The motor controller in a hand tool needs its power parts cooled. Expect about 50 W while the motor runs, in bursts of 4 s, three times a minute. A fan draws air past along x.

Datum: centre of the power module's top face, z up. The module is 44.4 mm long in x and 22 mm wide, and the sink lies on it. Two M3 screws come up through it at x = ±19.65 and reach 6.4 mm into the sink.

A bridge rectifier stands upright beside the module, with its flat back at y = -21.5. It is 22 mm wide, centred at x = 2, and reaches z = 12.5. An M3 screw through it at z = 9 goes 4.5 mm into the sink.

Both parts must lie flat against it. We need 3,000 a year.

One constant section can serve both parts, so the sink is a sawn 6063 extrusion. Only three threaded holes are added, in a drilling jig.

A 4 mm base, 43 mm wide and 46 mm long, covers the module. At one edge it turns up into a 5 mm wall, which meets the rectifier's back and holds its screw. A 6 mm rib along the middle gives the module's screws 8 mm of thread, where the base alone would be too thin.

Five fins of 1.6 mm stand between and beside these, 15 mm high overall. They run along x with the air, and the gaps of 3 mm or more are easy to extrude.

The sink weighs about 47 g, so it stores some 42 J/K. A burst of 50 W × 4 s = 200 J warms it by only about 5 K. The fan stops with the motor, though, so little air moves in the pauses. Whether it keeps up over a long spell must be tested.

The model, in CadQuery:

```python
"""Heat sink."""

import cadquery as cq

PITCH = {3: 0.5, 4: 0.7, 5: 0.8, 6: 1, 8: 1.25}
MODULE_H = 8
MODULE_SCREWS = [(-19.65, 0), (19.65, 0)]
SINK_L, SINK_W, SINK_H, SINK_BASE, SINK_SIDE, SINK_THREAD = 46, 43, 15, 4, 5, 8
BRIDGE_X = 2
BRIDGE_SCREW_Z = 17


def tapped(body, places, size, depth):
    """Blind threads up from the bottom, drilled two pitches deeper."""
    pitch = PITCH[size]
    thread = cq.Workplane("XY").pushPoints(places).circle(size / 2).extrude(depth)
    drill = (
        cq.Workplane("XY")
        .pushPoints(places)
        .circle(round(size - pitch, 1) / 2)
        .extrude(depth + 2 * pitch)
    )
    return body.cut(thread).cut(drill)


# Base, side wall and middle rib
sink = (
    cq.Workplane("XY")
    .box(SINK_L, SINK_W, SINK_BASE, centered=(True, True, False))
    .union(
        cq.Workplane("XY", origin=(0, (SINK_SIDE - SINK_W) / 2, 0))
        .box(SINK_L, SINK_SIDE, SINK_H, centered=(True, True, False))
    )
    .union(cq.Workplane("XY").box(SINK_L, 6, SINK_H, centered=(True, True, False)))
)

# Round-topped fins, rooted halfway down the base
fin_root = SINK_BASE / 2
fins = (
    cq.Workplane("YZ")
    .pushPoints([(y, (SINK_H + fin_root) / 2) for y in (-12, -7.25, 7.25, 12, 16.75)])
    .slot2D(SINK_H - fin_root, 1.6, 90)
    .extrude(SINK_L / 2, both=True)
)
sink = sink.union(fins)

sink = tapped(sink, MODULE_SCREWS, 3, SINK_THREAD)

# Bridge screw hole through the side wall
sink = sink.cut(
    cq.Workplane("XZ", origin=(0, -SINK_W / 2, 0))
    .center(BRIDGE_X, BRIDGE_SCREW_Z - MODULE_H)
    .circle(3 / 2)
    .extrude(-SINK_SIDE)
)

result = sink
```
